- Holds the upper half of a code-reading station on the deck of a tube robot. A reader below the deck looks up through it.
- Datum: the reading axis at x 0, y 0; z 0 is the deck's surface.
- A glass window, Ø20 × 1, is sealed to the deck on that axis. On it stands a plastic sleeve with a foot of Ø20 × 3 and a stem of Ø16, which must be kept in place.
- A sensor stands left of the sleeve on a flat foot 12 × 50, centred at x −22, with M3 screws at y ±21. Its plug, Ø11, points down through a hole in the deck.
- Deck threads: M4 at x −35 and 8, y ±43.
- A rack frame begins at x 22.5.
- Loads: only a hand that brushes the sleeve. Samples may drip.
- Number: 40 a year.

The plate's main job is to keep the sleeve in place, so its thickness comes from there. Window and sleeve foot together are 4 mm high. I mill a pocket of Ø20.4 × 4.2 mm into the underside and a Ø16.2 mm hole above it. In 6 mm plate this leaves a 1.8 mm lip over the sleeve's foot. The sleeve needs no screws and lifts out once the plate is off.

Six millimetres also gives the sensor's M3 screws two diameters of thread. An 11.5 mm hole lets its plug through, with 6 mm of metal left between that hole and the pocket.

The outline is 57 × 100 mm with R5 corners. It puts 7 mm round the deck screws and stops 7.5 mm short of the rack frame. The material is 6061 aluminium, anodised against drips. The pocket has to be cut from below, so the piece is milled.

The part in CadQuery (millimetres):

```python
"""Reader plate. x and y count from the plate's middle, so the brief's reading axis lies at x 13.5, y 0; z 0 is the deck's surface."""

import cadquery as cq

CLEAR = {3: 3.4, 4: 4.5, 5: 5.5, 6: 6.6, 8: 9}


def pair(half, middle=0):
    return (middle - half, middle + half)


STRIP_W, STRIP_R = 57, 5
READER_L = 100
READER_T = 6
READER_SCREWS = [(x, y) for x in pair(STRIP_W / 2 - 7) for y in pair(READER_L / 2 - 7)]
SLEEVE_X = 13.5
SLEEVE_D = 16
SLEEVE_FLANGE, SLEEVE_FLANGE_T, WINDOW_T = 20, 3, 1  # the flange is shut in between plate and deck, and the window is sealed to the deck
SENSOR_X = -8.5
SENSOR_SCREWS = [(SENSOR_X, y) for y in pair(21)]

plate = (
    cq.Workplane("XY")
    .box(STRIP_W, READER_L, READER_T, centered=(True, True, False))
    .edges("|Z")
    .fillet(STRIP_R)
    .faces("<Z")
    .workplane(origin=(0, 0, 0))
    .pushPoints(READER_SCREWS)
    .hole(CLEAR[4])
    .pushPoints([(SLEEVE_X, 0)])
    .cboreHole(SLEEVE_D + 0.2, SLEEVE_FLANGE + 0.4, WINDOW_T + SLEEVE_FLANGE_T + 0.2)
    .pushPoints(SENSOR_SCREWS)
    .hole(3)
    .pushPoints([(SENSOR_X, 0)])
    .hole(11.5)  # for the sensor's plug
)

result = plate
```
